A vertical motor rod, 6 mm thick with an M3 thread 8 mm deep in its upper end, has to be lifted by a compression spring when power fails. The cap sits on the rod's end and takes the spring's push. The spring is 10 mm outside, of 0.6 mm wire with 28 coils in all, and stands around the rod on the motor's top face. That face is 76 mm below the rod's end when the rod is up, and 21 mm below when it is down; the spring then pushes with up to 5.5 N. A roof lies 12.5 mm above the raised rod's end. The moving parts weigh 0.2 kg and should stay light. Four rods to a machine make 800 caps a year.

At the bottom of the stroke only 21 mm is left between motor and rod end, while the closed spring is 28 x 0.6 = 17 mm long. The cap therefore has a neck 4 mm long below its flange. The spring bears on the flange, 25 mm above the motor, and its coils keep 8 mm of air instead of 4.

The neck also centres the spring: 8 mm in a bore of 8.8 mm. A 0.5 mm chamfer leads the last coil on. The flange is 11 mm across, so the 10 mm coil lies fully on it, and 2 mm thick, ample for 5.5 N.

An M3 screw through a 3.4 mm bore holds the cap; with its head, the stack is 9 mm high in the 12.5 mm under the roof. It is turned from 6061-T6 bar and weighs about 1 g.

The model, in CadQuery:

```python
"""Rod cap."""

import cadquery as cq

CLEARANCE = {3: 3.4, 4: 4.5, 5: 5.5, 6: 6.6, 8: 9}
LEAD_IN = 0.5
ROD_CAP_D = 11
ROD_CAP_T = 6
CAP_NECK_D, CAP_NECK_L = 8, 4  # the cap's neck centres the return spring, and gives its coils room at the bottom of the stroke


def make_rod_cap():
    bore, neck, r = CLEARANCE[3] / 2, CAP_NECK_D / 2, ROD_CAP_D / 2
    return (
        cq.Workplane("XZ")
        .polyline([(bore, 0), (neck - LEAD_IN, 0), (neck, LEAD_IN), (neck, CAP_NECK_L), (r, CAP_NECK_L), (r, ROD_CAP_T - LEAD_IN), (r - LEAD_IN, ROD_CAP_T), (bore, ROD_CAP_T)])
        .close()
        .revolve(360, (0, 0, 0), (0, 1, 0))
    )


result = make_rod_cap()
```
